Between the shoulder and elbow castings of a palletizing arm we need the long member that joins them.

Each casting offers a round spigot, 127.3 mm across and 60 mm long, with a 108 mm bore. The shoulders behind the spigots face each other 765 mm apart; use the lower one as datum. Each spigot has four M6 threads, 48 mm from its own shoulder and at 45° to the plane in which the arm bends. Four cables, up to 7 mm thick, run through the inside.

In normal work the mean bending moment is about 1,050 N m, and the far end may then sag by 2 mm at most. An emergency stop can reach 4,500 N m. Weight matters, since the shoulder motor carries it, and so does price. Make 300 a year.

Steel would be stiff but heavy, and carbon fibre light but dear. Drawn 6061-T6 tube meets the sag limit at little cost, and it only needs its ends finished.

I take 136 × 5 mm, cut to 765 mm so it fills the space between the shoulders. Under 1,050 N m it sags by M L² / 2EI = 1.0 mm, half the limit, and it weighs 4.2 kg.

Both ends are bored to 127.5 mm for 61 mm, which trues the drawn bore and leaves 0.1 mm all round the spigot for adhesive. A small lead-in keeps the adhesive from being scraped off. The wall there is 4.25 mm, and 4,500 N m gives 80 MPa, about a third of yield.

Four 6.6 mm holes at each end meet the spigot's threads. At 45° to the bending plane they sit where the nominal stress is only about 57 MPa, or some 170 at a hole's edge.

CAD program (OpenSCAD, mm):

```openscad
// Upper arm tube.

$fn = 96;

ROOT_UP = 135;
UPPER_ARM = 1050;
UPPER_TUBE_D = 136;
UPPER_TUBE_WALL = 5;
UPPER_LAP = 60;
ELBOW_REACH = 150;
LAP_SCREW = 12;
TUBE_SKIM = 0.75;  // bored out of a tube's wall where it is bonded
SCREW_CLEARANCE = 6.6;  // M6
UPPER_TUBE_LENGTH = UPPER_ARM - ROOT_UP - ELBOW_REACH;
eps = 0.3;

function lap_bore(tube_d, wall) = tube_d - 2 * (wall - TUBE_SKIM);

// Places round a cylinder; their z points outward. The angles start half a pitch from +x.
module radial(d, count, z) {
    for (k = [0 : count - 1])
        rotate([0, 0, 360 * (k + 0.5) / count])
            translate([d / 2, 0, z])
                rotate([0, 90, 0])
                    children();
}

module tube_holes(d, wall, length, lap) {
    depth = wall + 1;
    for (z = [lap - LAP_SCREW, length - lap + LAP_SCREW])
        radial(d, 4, z)
            translate([0, 0, -depth])
                cylinder(d = SCREW_CLEARANCE, h = depth + eps);
}

// Both ends are bored for their spigots, with a lead-in.
module tube_outline(d, wall, length, lap) {
    r = d / 2;
    seat = lap_bore(d, wall) / 2;
    end = [[r - wall, lap + 1], [seat, lap + 1], [seat, 1], [seat + 0.5, 0], [r, 0]];
    polygon(concat(
        end,
        [for (i = [len(end) - 1 : -1 : 0]) [end[i][0], length - end[i][1]]]
    ));
}

module arm_tube(d, wall, length, lap) {
    difference() {
        rotate_extrude($fn = 360)
            tube_outline(d, wall, length, lap);
        tube_holes(d, wall, length, lap);
    }
}

arm_tube(UPPER_TUBE_D, UPPER_TUBE_WALL, UPPER_TUBE_LENGTH, UPPER_LAP);
```
